- Half of a split clamp that holds a drone's 16 mm arm tube between two flat plates.
- Datum: the tube's axis. The plates' inner faces lie 11 mm above and below it.
- The opposite half meets this one at the axis and has the same screw positions.
- Two M2.5 screws pass through plates and halves, 11 mm to each side of the axis, and are tightened to 0.4 N m.
- In two of the six places a 2 mm dowel stands on the clamp's centre line. It must stay put in this half, and projects into both the tube and the plate.
- Thrust puts up to 86 N on a clamp, up or down.
- 18,000 a year; one version for all places.

A screw at 0.4 N m pulls with about 0.4 / (0.2 x 0.0025) = 800 N. Plastic would creep under that and loosen, so the half is 6061-T6 aluminium, profiled from flat bar and faced to 5.5 mm thickness.

It is 28 mm wide and stops 0.2 mm short of the tube's axis. Two halves thus stand 0.4 mm apart, and the screws squeeze the tube before the halves can meet.

Below the tube 3 mm of metal remains. The dowel's hole goes through it, reamed to 1.98 mm so that the press fit alone keeps the 2 mm dowel in. All six halves have this hole, because a single version is wanted.

The screw holes are 2.7 mm with small countersinks at both faces, which remove burrs that would hold the clamp off its plate. The two ends are slightly hollowed, by 0.4 mm.

The part in build123d (millimetres):

```python
"""Root clamp."""

from build123d import *

M25_CLEAR = 2.7
LEAD_IN = 0.3
ARM_D = 16
PLATE_GAP = 22
CLAMP_L, CLAMP_PITCH, CLAMP_GAP = 28, 22, 0.4
ROOT_T = 5.5
DOWEL_SEAT = 1.98  # reamed under size: the press alone keeps the dowel in
SCALLOP_DEPTH, SCALLOP_R = 0.4, 16
CLAMP_FACES = [Plane.XY.offset(-CLAMP_GAP / 2), Plane.XY.rotated((180, 0, 0)).offset(PLATE_GAP / 2)]


def root_profile(scalloped=True):
    """A lower clamp half, seen along its tube."""
    with BuildSketch(Plane.YZ) as profile:
        with Locations((0, -CLAMP_GAP / 2)):
            Rectangle(CLAMP_L, (PLATE_GAP - CLAMP_GAP) / 2, align=(Align.CENTER, Align.MAX))
        Circle(ARM_D / 2, mode=Mode.SUBTRACT)
        if scalloped:
            with Locations(*((side * (CLAMP_L / 2 - SCALLOP_DEPTH + SCALLOP_R), -(PLATE_GAP + CLAMP_GAP) / 4) for side in (1, -1))):
                Circle(SCALLOP_R, mode=Mode.SUBTRACT)
    return profile.sketch


with BuildPart() as clamp:
    extrude(root_profile(), amount=ROOT_T / 2, both=True)
    with Locations(*CLAMP_FACES):
        with GridLocations(0, CLAMP_PITCH, 1, 2):
            CounterSinkHole(M25_CLEAR / 2, M25_CLEAR / 2 + LEAD_IN, counter_sink_angle=90)
    Hole(DOWEL_SEAT / 2)

result = clamp.part
```
